Each corner of a warehouse vehicle has a lamp behind a window in its cover. This lens closes the left front window and, turned round, the right rear one: 400 a year.

The cover is 4 mm ABS. At the lamp's height its corner has an outside radius of 113 mm, and the wall leans inward by 3°. Seen square from outside, from the lamp's middle, the window's corners are at (74, −18), (−69, −18), (−69, 5) and (74, 33), each rounded to R10.

Behind it goes a strip of LEDs on a board of 92 x 20 mm, held by two 2.9 mm tapping screws 80 mm apart, with its front about 22 mm behind the cover's outer face. The light should look even. The lens lies flush, takes knocks, and sees 0 to 50 °C.

The lens has three jobs: fill the window flush, hold on from behind, and carry the board. One moulding in tinted, diffusing polycarbonate does all three. It is tough enough for knocks, and 400 a year of a small part justify a mould.

The raised middle follows the cover's curve and lean, with a gap to the window's edge of about 0.5 mm at the ends and 1 mm in the middle. It is hollowed from behind to a 2.5 mm wall, so it cools evenly and dims the light alike all over. Its sides have 1° of draft.

A flange, 2 mm thick, reaches 4 mm beyond the window all round and lies against the cover's inner face. It is bonded there, so no screw shows and the lens cannot be pushed outward.

Two slightly tapered bosses, about 6 mm across and 80 mm apart, stand on the inside and hold the board at its distance. Their holes are 2.3 mm for the tapping screws and taper too, so the core pins draw out.

The corner curves back past the flat board, so about the last 11 mm of the lens at its high end and 6 mm at its low end lie behind the LEDs' plane and would get no direct light from LEDs that all face forward. The board's designer is therefore asked for side-emitting LEDs in the last 3 mm at each end, beyond the bosses, where the lens leaves room. They face outward along the board, flush with its end so that it doesn't shade them. In the 25 mm beyond the board the lens's inner face drops to at most about 8 mm behind the LEDs' plane, well within their beam. They get their own resistor, chosen so that the ends look as bright as the middle.

The part in CadQuery (millimetres):

```python
"""Left lens. The origin lies on the axis of the cover's corner, 113 mm behind its outer face at the lamp's middle; z points outward and y up."""

import math
import cadquery as cq

SIDES = (-1, 1)  # the robot's right, then its left
PILOT = 2.3  # for a 2.9 tapping screw
BODY_W, BODY_L, NOSE_R, CORNER_R = 680, 972, 850, 120
CORNER_X = BODY_W / 2 - CORNER_R
CORNER_Y = math.sqrt((NOSE_R - CORNER_R) ** 2 - CORNER_X ** 2) + BODY_L / 2 - NOSE_R
MOULD_DRAFT = 1
COVER_Z = 70
COVER_INSET = 3
COVER_T = 4
COVER_DRAFT = 3
LAMP_ANGLE, LAMP_Z, LENS_R = 40, 142, 10
LENS = [(-74, -18), (69, -18), (69, 5), (-74, 33)]
LENS_GAP, LENS_T, LENS_FLANGE, LENS_FLANGE_T, LENS_FOOT = 0.2, 2.5, 4, 2, 70
LED_SCREW_X = 40
LED_BOARD_OUT = 91.4


def polar(r, angle, centre=(0, 0)):
    return centre[0] + r * math.cos(math.radians(angle)), centre[1] + r * math.sin(math.radians(angle))


LAMP_X, LAMP_Y = polar(1, LAMP_ANGLE)
LAMP = cq.Plane(origin=(-CORNER_X, -CORNER_Y, LAMP_Z), xDir=(LAMP_Y, -LAMP_X, 0), normal=(-LAMP_X, -LAMP_Y, 0))


def plan(inset, z):
    """The vehicle's outline from above, drawn in by the inset: straight sides, bowed ends, round corners."""
    side = BODY_W / 2 - inset
    end = BODY_L / 2 - inset
    bow_y = BODY_L / 2 - NOSE_R
    reach = (NOSE_R - inset) / (NOSE_R - CORNER_R)
    x, y = CORNER_X * reach, bow_y + (CORNER_Y - bow_y) * reach  # where a corner meets the bow
    return (
        cq.Workplane("XY", origin=(0, 0, z))
        .moveTo(side, -CORNER_Y)
        .lineTo(side, CORNER_Y)
        .tangentArcPoint((x, y), relative=False)
        .threePointArc((0, end), (-x, y))
        .tangentArcPoint((-side, CORNER_Y), relative=False)
        .lineTo(-side, -CORNER_Y)
        .tangentArcPoint((-x, -y), relative=False)
        .threePointArc((0, -end), (x, -y))
        .tangentArcPoint((side, -CORNER_Y), relative=False)
        .close()
    )


def drafted(inset, low, top):
    """The covers' leaning walls as a solid, so far inside their outer face."""
    low_inset = COVER_INSET + inset + (low - COVER_Z) * math.tan(math.radians(COVER_DRAFT))
    return plan(low_inset, low).extrude(top - low, taper=COVER_DRAFT)


def lens_outline(grow, z=0):
    """A lamp's window, seen square to its corner."""
    return (
        cq.Workplane("XY", origin=(0, 0, z))
        .polyline(LENS)
        .close()
        .offset2D(-LENS_R)
        .offset2D(LENS_R + grow)
    )


def lens_skin(inset):
    """The cover's corner as a solid, so far inside its outer face, as the right lens sees it."""
    cover = drafted(inset, LAMP_Z - 60, LAMP_Z + 70)
    return cq.Workplane(obj=cover.val().moved(cq.Location(LAMP).inverse))


def lens_plug(inset, depth):
    """The drafted body that fills a window, so far inside its edge and under the cover's face."""
    plug = (
        lens_outline(-inset, LENS_FOOT)
        .extrude(CORNER_R - LENS_FOOT, taper=MOULD_DRAFT)
        .intersect(lens_skin(depth))
    )
    if depth:
        # the rim, where the walls that rise from the foot meet the skin
        plug = (
            plug.faces()
            .filter(lambda f: f.BoundingBox().zmin < LENS_FOOT + 1)
            .edges()
            .filter(lambda e: e.BoundingBox().zmin > LENS_FOOT + 1)
            .fillet(depth / 3)
        )
    return plug


def make_right_lens():
    flange = lens_outline(LENS_FLANGE).extrude(CORNER_R).intersect(lens_skin(COVER_T))
    lens = (
        lens_plug(LENS_GAP, 0)
        .union(flange)
        .cut(lens_skin(COVER_T + LENS_FLANGE_T))
        .cut(lens_plug(LENS_GAP + LENS_T, LENS_T))
    )
    for way in SIDES:
        foot = cq.Vector(way * LED_SCREW_X, 0, LED_BOARD_OUT)
        lens = lens.union(cq.Workplane(obj=cq.Solid.makeCone(2.9, 3.05, 13.2, foot)))  # bosses for the LED board
        lens = lens.cut(cq.Workplane(obj=cq.Solid.makeCone(PILOT / 2 + 0.05, PILOT / 2 - 0.05, 12, foot)))
    return lens


result = make_right_lens().mirror("YZ")
```
